- Closes the top of a 2U rack computer and comes off for repairs with a screwdriver. Nothing stands on it.
- Datum, in mm: front panel's face y = 0, centreline x = 0, underside of the case z = 0.
- It rests on the front panel's top flange at z = 85.1. The case's side walls have their outer faces at x = ±219, the rear wall at y = 560.
- M3 threads wait in the sides at y = 17 and 182 and in the rear wall at x = ±120, all at z = 80.5, and in the panel's top flange at (105, 14).
- Ribs on the side walls reach up to z = 75.3; brackets on the panel's face reach up to z = 76.
- The rack leaves 450 of width and 88.9 of height.
- Dry indoor air. The whole unit has a tight mass limit.
- 10,000 a year, from a shop with turret punches and brakes.

A flat cover with four folded edges suits the punch and brake. I use 0.9 mm DC01 steel, powder coated. The lid carries no load, and 1.2 mm sheet would add about 0.6 kg.

The side and rear skirts are 10 mm deep. They end at z = 76, clear of the side ribs, and leave 2.7 mm of metal below the screw holes. The front edge turns down only 6 mm, to z = 80, so it covers the joint with the panel and stays 4 mm above the brackets.

All four edges stand 0.3 mm off the case, which takes the powder and the scatter of the bends. The corners are left open, so each edge folds without meeting its neighbour.

Seven 3.6 mm holes take the M3 screws: four at the sides, two at the rear and one on top near the front edge.

The model, in CadQuery:

```python
"""Lid."""

import math

import cadquery as cq

HALF_W, DEPTH, HEIGHT = 219, 560, 86
LID_T = 0.91
PLAY = 0.3
LID_Z = HEIGHT - LID_T
LID_SKIRT, LID_LIP = 10, 6
LID_SCREW_Z, LID_SCREW_Y, TOP_SCREW = 80.5, (17, 182), (105, 14)
REAR_SCREW_X = (-120, 120)
LID_X, LID_Y = HALF_W + PLAY - LID_T, (LID_T - PLAY, DEPTH + PLAY - LID_T)  # where the lid's bends start
M3_CLEAR = 3.6
RACK_W = 482.6


def flange(root, outward, inside, length, reach, t):
    """A square flange whose bend starts at root, on the sheet's outer face."""
    normal = cq.Vector(outward).cross(cq.Vector(inside))
    s = math.sqrt(0.5)
    return (
        cq.Workplane(cq.Plane(origin=root, xDir=outward, normal=normal))
        .moveTo(0, 0)
        .threePointArc((2 * t * s, 2 * t * (1 - s)), (2 * t, 2 * t))
        .lineTo(2 * t, reach)
        .lineTo(t, reach)
        .lineTo(t, 2 * t)
        .threePointArc((t * s, t * (2 - s)), (0, t))
        .close()
        .extrude(length / 2, both=True)
    )


def holes(plane, places, diameter, depth=6):
    """Holes that reach to both sides of a plane."""
    return plane.pushPoints(places).circle(diameter / 2).extrude(depth, both=True)


lid = cq.Workplane("XY", origin=(0, DEPTH / 2, LID_Z)).box(
    2 * LID_X, LID_Y[1] - LID_Y[0], LID_T, centered=(True, True, False)
)
for side in (-1, 1):
    lid = lid.union(
        flange((side * LID_X, DEPTH / 2, HEIGHT), (side, 0, 0), (0, 0, -1), LID_Y[1] - LID_Y[0], LID_SKIRT, LID_T)
    )
lid = lid.union(flange((0, LID_Y[0], HEIGHT), (0, -1, 0), (0, 0, -1), 2 * LID_X, LID_LIP, LID_T))
lid = lid.union(flange((0, LID_Y[1], HEIGHT), (0, 1, 0), (0, 0, -1), 2 * LID_X, LID_SKIRT, LID_T))
lid = lid.cut(holes(cq.Workplane("YZ"), [(y, LID_SCREW_Z) for y in LID_SCREW_Y], M3_CLEAR, RACK_W / 2))
lid = lid.cut(holes(cq.Workplane("XZ", origin=(0, DEPTH, 0)), [(x, LID_SCREW_Z) for x in REAR_SCREW_X], M3_CLEAR))
lid = lid.cut(holes(cq.Workplane("XY", origin=(0, 0, HEIGHT)), [TOP_SCREW], M3_CLEAR))

result = lid
```
